- Keeps a slack 1 mm tendon from jumping off its spool in a small worm drive.
- Origin on the spool's axis (Z) at mid-height of the drive.
- Spool: drum 4 across from z 0.4 to 6.6, then a flange 10.6 across up to z 7.2. It is dropped in from above, after this part.
- Round the drum's lower end: a wheel 18.4 across and 6.4 wide, centred at z 0, with a hub 11 across down to z −7.
- The tendon leaves on the +Y side, toward +X or −X depending on the drive, and on its way out leans by anything from 12° toward +Y to 22° toward −Y.
- Surrounding housing: a throat 15 high (z ±7.5), closed at y 5.8 but for a slot that lets the wheel through, open at y −9.2 and at both ends, x −12 and 11. The throat's inner corners are rounded 1.5, and the housing's upright front corner at x −12 is rounded 4.5. That is the housing where the tendon leaves toward −X; where it leaves toward +X, the housing is mirrored, with its ends at x −11 and 12 and the rounded corner at 12. The same part must fit both.
- Two M2.5 screws are driven up through the throat's floor at (±8.5, −6) after this part is in; their tips stand 3 above it. Two more come down through its ceiling at the same places, their tips flush with it.
- No working load; grease around. 80 a year.

Only a loose line ever touches this part, so strength hardly matters, but the shape has to wrap a wheel, a hub and a flange at once. Nylon powder printing makes that in one piece without supports.

It fills the throat with 0.1 mm to spare above and below, and slides in astride the wheel. Powder printing holds only about ±0.3 mm, so a guard may come out as much as 15.1 mm high and jam: try each one in its throat, and rub its top face down on abrasive paper until it slides. The room for the wheel is 19 wide and 7 high, which leaves side legs of 1.5 mm. Above, a bore of 11.2 closes round the front of the spool's flange. The gap of 0.3 mm is too narrow for a 1 mm line to slip through. Toward +Y the flange's rim is open, but the throat's ceiling lies only 0.3 mm above the flange, so the line can't climb over it there either.

The upper part is cut away toward +Y on both sides, so the same guard serves drives whose tendon leaves left or right. The price is that a long slack loop can still bulge out on the side that the tendon doesn't use; if that happens, print the guard in two mirrored versions, each with one window. The two screw tips come up into 2.7 mm holes in its feet and hold it, so it needs no fastener of its own.

The part in build123d (millimetres):

```python
"""Spool guard. Stands in the housing's throat, astride the wheel, held by the tips of the two lower screws. It closes round the front of the spool's flange, to keep slack turns on the drum."""

from build123d import *

DRIVE_H = 25
WHEEL_W = 6.4
SHAFT_BEARING_W = 5
HOUSING_FACE = 11
HOUSING_NOSE = -9.2
THROAT_Y = 5.8
THROAT_R = 1.5
JAW_T = SHAFT_BEARING_W
NOSE_CORNER = 4.5
FOOT_SCREWS = [(-8.5, -6), (8.5, -6)]
FLANGE_D = 10.6
GUARD_GAP, GUARD_LEG, GUARD_FOOT, GUARD_WINDOW = 0.3, 9.5, 6, (-0.5, -3)  # the guard's leg and foot begin at this x; its window at this y, inside and outside
TENDON_D = 1
CLEAR = {2: 2.2, 2.5: 2.7, 3: 3.4, 6: 6.6}
LOW = (Align.CENTER, Align.CENTER, Align.MIN)


def block(xs, ys, zs, mode=Mode.ADD):
    with Locations((sum(xs) / 2, sum(ys) / 2, sum(zs) / 2)):
        Box(abs(xs[1] - xs[0]), abs(ys[1] - ys[0]), abs(zs[1] - zs[0]), mode=mode)


def disc(d, z0, z1, at=((0, 0),), mode=Mode.ADD):
    with Locations(*[(x, y, min(z0, z1)) for x, y in at]):
        Cylinder(d / 2, abs(z1 - z0), align=LOW, mode=mode)


top, over_wheel, (inside, outside) = DRIVE_H / 2 - JAW_T - 0.1, WHEEL_W / 2 + GUARD_GAP, GUARD_WINDOW
with BuildPart() as p:
    block((-HOUSING_FACE, HOUSING_FACE), (HOUSING_NOSE, THROAT_Y - 0.1), (-top, top))
    fillet(p.edges().filter_by(Axis.X).group_by(Axis.Y)[-1], THROAT_R + 0.2)
    fillet(p.edges().filter_by(Axis.Z).group_by(Axis.Y)[0], NOSE_CORNER - 0.5)
    block((-GUARD_LEG, GUARD_LEG), (HOUSING_NOSE, THROAT_Y), (-over_wheel, over_wheel), Mode.SUBTRACT)
    block((-GUARD_FOOT, GUARD_FOOT), (HOUSING_NOSE, THROAT_Y), (-top, 0), Mode.SUBTRACT)
    disc(FLANGE_D + 2 * GUARD_GAP, 0, top, mode=Mode.SUBTRACT)
    with BuildSketch(Plane.XY.offset(over_wheel - TENDON_D)):  # the tendon leaves by one side, the other serves the drives whose tendon leaves the other way
        half = [(FLANGE_D / 2, inside), (HOUSING_FACE, outside), (HOUSING_FACE, THROAT_Y)]
        Polygon(*half, *[(-x, y) for x, y in half[::-1]], align=None)
    extrude(amount=top, mode=Mode.SUBTRACT)
    disc(CLEAR[2.5], -top, -over_wheel, FOOT_SCREWS, Mode.SUBTRACT)
    disc(CLEAR[3], top - 1, top, FOOT_SCREWS, Mode.SUBTRACT)  # clear of the upper screws' tips

result = p.part
```
